Five contact sockets sit in bores in the nose of a car charging connector. This part closes the bores from behind and takes the push of the car's pins. Datum: centre of the nose's rear face, z towards the cable, y up, x right seen from the cable; mm.

- Power sockets at (0, 0) and (±16, 0): bores 10.4, crimp barrels 4.5 across and 12 long.
- Pilot sockets at (±8, 11.2): bores 6.3, barrels 3 across.
- Collars end at z = -5 for the centre socket, -2 for the others; the barrels start there.
- Cores are crimped on beforehand and are thinner than their barrels. The socket at (-8, 11.2) has none: a resistor 2.4 across joins it to the centre one.
- Screws: 2.9, at (0, 16.6) and (±9, -13).
- Surrounding neck: bore 43.8.
- The sockets at ±16 are live at 230 V and get hot; shield their barrels.
- 30,000 a year.

The sockets are already crimped to the lead when this part goes on, so a plate with plain holes could not be fitted. I give it a slot from each cored socket's hole to the edge. The slots are 3.9 and 2 mm wide at their narrowest: they pass the cores, but not the barrels of 4.5 and 3 mm. A further slot, 3.2 mm wide, joins the centre hole to the resistor's and lets the resistor through.

The plate is 2.5 mm thick and 43.2 mm across, which fits the neck. Because the collars lie below the nose's face, short spigots reach down to them, 5 mm long at the centre and 2 mm at the others. They pass the pins' push into the plate and its three screws.

Round the two live barrels stand sleeves 9 mm high, with their slots facing outwards, away from the earth socket and the resistor. The barrels end 10 mm behind the nose's rear face and the sleeves 11.5 mm, so the sleeves reach 1.5 mm past them. Sleeves 6 mm high would end at 8.5 mm and leave the last 1.5 mm of each live barrel bare.

PA6-GF30 V0 suits hot live contacts: it stays stiff when warm and resists burning. All holes and slots run along z, so it moulds without slides.

CAD program (CadQuery, mm):

```python
"""Retainer. x and y are the brief's; z = 0 is the nose's front rim, so the nose's rear face lies at z = 47."""

import math
import cadquery as cq

DRAFT = 0.6
CLEAR_HOLE = 3.2
POWER = dict(pin=6, tube=13.8, room=8.8, body=8, grip=5.8, depth=25, slit=17, neck=26, seat=6, collar=10.2, groove=8, barrel=4.5, wire=2.6, slot=3.9)
PILOT = dict(pin=3, tube=9.3, room=5, body=4.6, grip=2.85, depth=14, slit=12, neck=14, seat=13, collar=6.1, groove=4, barrel=3, wire=1.3, slot=2)
SOCKETS = {"L": (-16, 0, 13, POWER), "N": (16, 0, 13, POWER), "PE": (0, 0, 10, POWER), "CP": (8, 11.2, 18, PILOT), "PP": (-8, 11.2, 18, PILOT)}
FLANGE_Z = 39.5
NECK_BORE = 43.6
RETAINER_Z, RETAINER_T, RETAINER_SCREWS = 47, 2.5, [(0, 16.6), (-9, -13), (9, -13)]
RESISTOR_D, RESISTOR_SPAN = 2.4, math.dist(SOCKETS["PP"][:2], (0, 0))


def widening(length):
    """What draft adds to a diameter over this length."""
    return 2 * abs(length) * math.tan(math.radians(DRAFT))


def post(d, root, tip, x=0, y=0):
    """A drafted boss or cored hole along z, d across at its tip."""
    radii = [(d + widening(tip - root)) / 2, d / 2]
    if tip < root:
        radii.reverse()
    cone = cq.Solid.makeCone(*radii, abs(tip - root), cq.Vector(x, y, min(root, tip)))
    return cq.Workplane(obj=cone)


def block(width, height, z0, z1):
    """A rib or pocket that narrows from z0 to z1."""
    narrowing = widening(z1 - z0)
    return (
        cq.Workplane("XY", origin=(0, 0, z0))
        .rect(width, height)
        .workplane(offset=z1 - z0)
        .rect(width - narrowing, height - narrowing)
        .loft(ruled=True, combine=False)
    )


def toward(body, a, b):
    """Move a body from the origin to a, with its x axis pointing to b."""
    angle = math.degrees(math.atan2(b[1] - a[1], b[0] - a[0]))
    return body.rotate((0, 0, 0), (0, 0, 1), angle).translate((a[0], a[1], 0))


top = RETAINER_Z + RETAINER_T
sleeve_end = top + 9  # 1.5 mm past the live barrels
retainer = post(NECK_BORE - 0.4, RETAINER_Z, top)
for name, (x, y, mouth, s) in SOCKETS.items():
    collar = mouth + s["neck"] + s["seat"]
    retainer = retainer.union(post(min(s["collar"] - 0.3, s["barrel"] + 4), RETAINER_Z, collar, x, y))
    if name in ("L", "N"):  # sleeves round the live barrels
        retainer = retainer.union(post(s["barrel"] + 3.6, top, sleeve_end, x, y))
    retainer = retainer.cut(post(s["barrel"] + 0.4, sleeve_end, collar, x, y))
    if name != "PP":
        slot = block(NECK_BORE, s["slot"] + widening(sleeve_end - collar), sleeve_end, collar).translate((NECK_BORE / 2, 0, 0))
        retainer = retainer.cut(toward(slot, (x, y), (0, -1) if name == "PE" else (2 * x, 2 * y)))

# lets the coding resistor through
channel = block(RESISTOR_SPAN, RESISTOR_D + 0.8, top, FLANGE_Z).translate((RESISTOR_SPAN / 2, 0, 0))
retainer = retainer.cut(toward(channel, (0, 0), SOCKETS["PP"]))

screws = (
    cq.Workplane("XY", origin=(0, 0, RETAINER_Z))
    .pushPoints(RETAINER_SCREWS)
    .circle(CLEAR_HOLE / 2)
    .extrude(RETAINER_T)
)
retainer = retainer.cut(screws)

result = retainer
```
